Please design the right-hand post that holds up a robot's bridge, 375 mm above the deck. Two heads accelerating together push its top sideways (x) with 115 N; sway must stay under 0.15 mm with both ends clamped.

Datum: column axis at the foot; x outward, y rearward, z up.
- Foot: M8 bolts at (9, −34), (0, −3), (0, 11), (0, 25); 5 mm dowels at (0, ±36).
- Top: M8 at (0, 3) and (0, 35); dowels at (0, 14) and (0, 24).
- Shelf arm on the outer side, face at x 17.5, y −25: M8 at z 26 and 78, dowels at z 39 and 65. It brings up to 32 N·m in the y–z plane.
- Gusset on the inner side, face at x −8: M4 at y −31 and −13, z 333.
- Sheet cover round it, 87.5 mm inside from front to back, inner face at x 18.8; M4 screws in front at z 14, 185 and 356.
- Cables up to 7 mm rise inside the cover, y −13 to 33.

Yearly need: 200.

Sway decides the section. A plain plate 16 mm thick and 86.5 mm wide gives 12EI/L³ ≈ 460 N/mm, so 115 N would move it 0.25 mm. Filling the cover's depth to 25.5 mm and leaving a groove for the cables raises I to about 81,000 mm⁴. That gives 1,280 N/mm and 0.09 mm.

The groove is 46 mm wide and 9.5 mm deep, open toward the cover, so a 7 mm cable lies inside. It sits off centre. The front flange is therefore 30 mm wide, which leaves solid metal round the shelf arm's M8 bolts and dowels. The rear flange is 10 mm.

I mill it from 6061-T6 flat bar, because both ends and three sides need threads or dowels in known positions. End threads are 17.5 mm deep, more than two diameters in aluminium. Dowels at foot, top and arm fix the position, and the bolts only clamp. It is powder coated with seats and threads masked.

The part in build123d (millimetres):

```python
"""Right column. A channel that fills its cover; the cables rise between its flanges, and the front one carries the shelf arm."""

from build123d import *

UP = (0, 0, 1)
DOWN = (0, 0, -1)
RIGHT = (1, 0, 0)
LEFT = (-1, 0, 0)
FRONT = (0, -1, 0)


def both(half):
    return (-half, half)


def grid(xs, ys, zs):
    """Every combination of the given coordinates, each a number or several."""
    xs, ys, zs = (v if isinstance(v, (tuple, list)) else (v,) for v in (xs, ys, zs))
    return [(x, y, z) for x in xs for y in ys for z in zs]


def row(count, pitch, *middles):
    """Evenly spaced coordinates about each middle."""
    return [m + (k - (count - 1) / 2) * pitch for m in middles or (0,) for k in range(count)]


PITCH = {3: 0.5, 4: 0.7, 5: 0.8, 6: 1, 8: 1.25}  # ISO metric coarse
RUN_OUT = 3  # pitches of tap drill below a blind thread
LEAD_IN = 0.4
DOWEL_L = 12
DOWEL_TIGHT = 4.98
MOTOR_WALL = 8
BASE_H = 160
FOOT_H = 20
DECK_Z = FOOT_H + BASE_H
BRIDGE_H = 120
BRIDGE_Z = 615
COLUMN_Y = 475
COLUMN_T = 16
COLUMN_H = BRIDGE_Z - BRIDGE_H / 2 - DECK_Z
COLUMN_PLATE_D = 86.5
COLUMN_SCREW_ZS = (14, 185, 356)
COLUMN_XS, COLUMN_SLOT_YS = (-COLUMN_T / 2, 17.5), (-13, 33)  # over its two flanges, and between them
COLUMN_FOOT_BOLTS, COLUMN_FOOT_DOWELS = [(9, -34, 0), *grid(0, row(3, 14, 11), 0)], both(36)
COLUMN_TOP_BOLTS, COLUMN_TOP_DOWELS = (3, 35), (14, 24)
GUSSET_Y = 453
GUSSET_SCREW = 42
BEAM_Y = 458
ARM_Z = 206
ARM_PAD_Y = COLUMN_Y - 25
ARM_BOLT_ZS = (0, 52)
ARM_DOWEL_ZS = (13, 39)
CUT = Mode.SUBTRACT
UNDER_TOP = (Align.CENTER, Align.CENTER, Align.MAX)


def facing(point, out, along=None):
    """A place whose z points along out."""
    return Plane(origin=point, x_dir=along, z_dir=out).location


def carried(place, points):
    return [tuple((place * Pos(*p)).position) for p in points]


def slab(xs, ys, zs, mode=Mode.ADD):
    """A block between two values on each axis."""
    with Locations((sum(xs) / 2, sum(ys) / 2, sum(zs) / 2)):
        Box(*(abs(b - a) for a, b in (xs, ys, zs)), mode=mode)


def drilled(d, depth, out, points):
    """Holes into the face that looks along out."""
    with Locations(*[facing(p, out) for p in points]):
        Cylinder(d / 2, depth, align=UNDER_TOP, mode=CUT)


def countersunk(d, mouth, out, points):
    with Locations(*[facing(p, out) for p in points]):
        Cone(d / 2, mouth / 2, (mouth - d) / 2, align=UNDER_TOP, mode=CUT)


def tapped(size, depth, out, points):
    """Blind threads, with the tap drill running on below."""
    drilled(size, depth, out, points)
    drilled(round(size - PITCH[size] + 0.01, 1), depth + RUN_OUT * PITCH[size], out, points)


def seat(d, depth, out, points):
    """Reamed or bored holes with a lead-in."""
    drilled(d, depth, out, points)
    countersunk(d, d + 2 * LEAD_IN, out, points)


def drill_points(d, depth, out, points):
    with Locations(*[facing(p, out) * Pos(0, 0, -depth) for p in points]):
        Cone(0, d / 2, 0.3 * d, align=UNDER_TOP, mode=CUT)


def dowel_holes(d, out, points):
    seat(d, DOWEL_L / 2 + 0.5, out, points)
    pilot, depth = round(d - 0.15, 1), DOWEL_L / 2 + 1.3
    drilled(pilot, depth, out, points)
    drill_points(pilot, depth, out, points)


GUSSET_SCREW_YS = both(BEAM_Y + MOTOR_WALL / 2 - GUSSET_Y)

inner, outer = COLUMN_XS
arm = Pos(outer, ARM_PAD_Y - COLUMN_Y, ARM_Z - DECK_Z)
with BuildPart() as column:
    slab(COLUMN_XS, both(COLUMN_PLATE_D / 2), (0, COLUMN_H))
    slab((inner + COLUMN_T, outer), COLUMN_SLOT_YS, (0, COLUMN_H), CUT)
    for out, z, bolts, dowels in ((DOWN, 0, COLUMN_FOOT_BOLTS, COLUMN_FOOT_DOWELS), (UP, COLUMN_H, grid(0, COLUMN_TOP_BOLTS, COLUMN_H), COLUMN_TOP_DOWELS)):
        tapped(8, 17.5, out, bolts)
        dowel_holes(DOWEL_TIGHT, out, grid(0, dowels, z))
    tapped(4, 8, FRONT, grid(0, -COLUMN_PLATE_D / 2, COLUMN_SCREW_ZS))
    tapped(8, 18.5, RIGHT, carried(arm, grid(0, 0, ARM_BOLT_ZS)))
    dowel_holes(DOWEL_TIGHT, RIGHT, carried(arm, grid(0, 0, ARM_DOWEL_ZS)))
    tapped(4, 9.5, LEFT, grid(inner, [GUSSET_Y - COLUMN_Y + y for y in GUSSET_SCREW_YS], COLUMN_H - GUSSET_SCREW))

result = column.part
```
